Three levers of a hoist gripper reach down through the bore of a machined part and lift it by the bore's lower edge. Each lever needs a replaceable contact piece.

- It sits on a steel spigot, 5.92 mm in diameter and 17.5 mm long, that stands on the lever's end face. The spigot's tip has an M2.5 thread 7.5 mm deep.
- While gripping a web of 5 to 7 mm, the spigot leans outward by 18 to 25.5°. The edge then touches 12.6 to 16.1 mm from the end face, and 4.7 to 6.2 mm from the spigot's axis.
- The contact must draw the part upward and centre it.
- Force: up to 94 N square to the contact surface, twice that in the proof test.
- Nothing may reach beyond 24 mm from the end face, or 8 mm from the axis.
- It must not scratch machined cast iron, and must be changed with one hand tool.
- 60 a year, plus spares.

The contact must be softer than the part and cheap to replace, so the pad is turned from acetal bar.

A 9 mm neck runs 12 mm from the lever, then a 22° cone widens to 14.5 mm. The bore's edge sits on that cone. With the lean added, the surface stands 40 to 47.5° off the vertical, so the contact force both lifts and centres. Beyond the cone the nose tapers to 10 mm to find its way into the bore.

Acetal alone would be weak at the neck, where the wall is 1.5 mm. The 6 mm bore is therefore 17.5 mm deep, so the steel spigot backs every contact point, the farthest being at 16.1 mm.

The pad is 23.5 mm long. Between the bore and the 3.8 mm deep screw recess remain 2.2 mm for an M2.5 × 8 screw to clamp. That leaves 5.8 mm of screw in the spigot, with the head below the surface.

CAD program (OpenSCAD, mm):

```openscad
// Jaw pad, drawn upside down: z = 0 is the lever's end face, and the nose points up.

$fn = 96;
eps = 0.01;

EDGE = 0.4;  // broken edges and lead-ins
PAD_D = 14.5;
PAD_L = 23.5;
PAD_NOSE_D = 10;
PAD_NOSE_L = 3.5;
PAD_NECK_D = 9;
PAD_NECK_L = 12;
PAD_CONE = 22;  // the cone's 22 degrees are to the pad's own axis; as it grips, its surface stands 40 to 47.5 off the vertical
PAD_BLEND = 2;
PAD_CONE_L = (PAD_D - PAD_NECK_D) / 2 / tan(PAD_CONE);
PAD_BORE = 6;
SPIGOT_L = 17.5;  // the steel spigot backs the cone where the work bears
PAD_HOLE = 2.7;
PAD_RECESS_D = 4.8;
PAD_RECESS = 3.8;

// Points on an arc around (x, y), from angle a to angle b.
function arc(x, y, r, a, b, steps = 8) =
    [for (i = [0:steps]) let (t = a + (b - a) * i / steps) [x + r * cos(t), y + r * sin(t)]];

BLEND_L = PAD_BLEND * tan(PAD_CONE / 2);  // from a blended corner to where its arc begins

PAD_PROFILE = concat(
    [[PAD_NECK_D / 2, 0]],
    arc(PAD_NECK_D / 2 + PAD_BLEND, PAD_NECK_L - BLEND_L, PAD_BLEND, 180, 180 - PAD_CONE),
    arc(PAD_D / 2 - PAD_BLEND, PAD_NECK_L + PAD_CONE_L + BLEND_L, PAD_BLEND, -PAD_CONE, 0),
    [[PAD_D / 2, PAD_L - PAD_NOSE_L], [PAD_NOSE_D / 2, PAD_L]]
);

module pad() {
    difference() {
        rotate_extrude()
            polygon(concat([[0, 0]], PAD_PROFILE, [[0, PAD_L]]));

        // spigot bore and its lead-in
        translate([0, 0, -eps])
            cylinder(d = PAD_BORE, h = SPIGOT_L + eps);
        translate([0, 0, -eps])
            cylinder(r1 = PAD_BORE / 2 + EDGE + eps, r2 = PAD_BORE / 2 - eps, h = EDGE + 2 * eps);

        // screw hole and the recess for its head
        translate([0, 0, SPIGOT_L - 1])
            cylinder(d = PAD_HOLE, h = PAD_L - SPIGOT_L + 1 + eps);
        translate([0, 0, PAD_L - PAD_RECESS])
            cylinder(d = PAD_RECESS_D, h = PAD_RECESS + eps);
    }
}

pad();
```
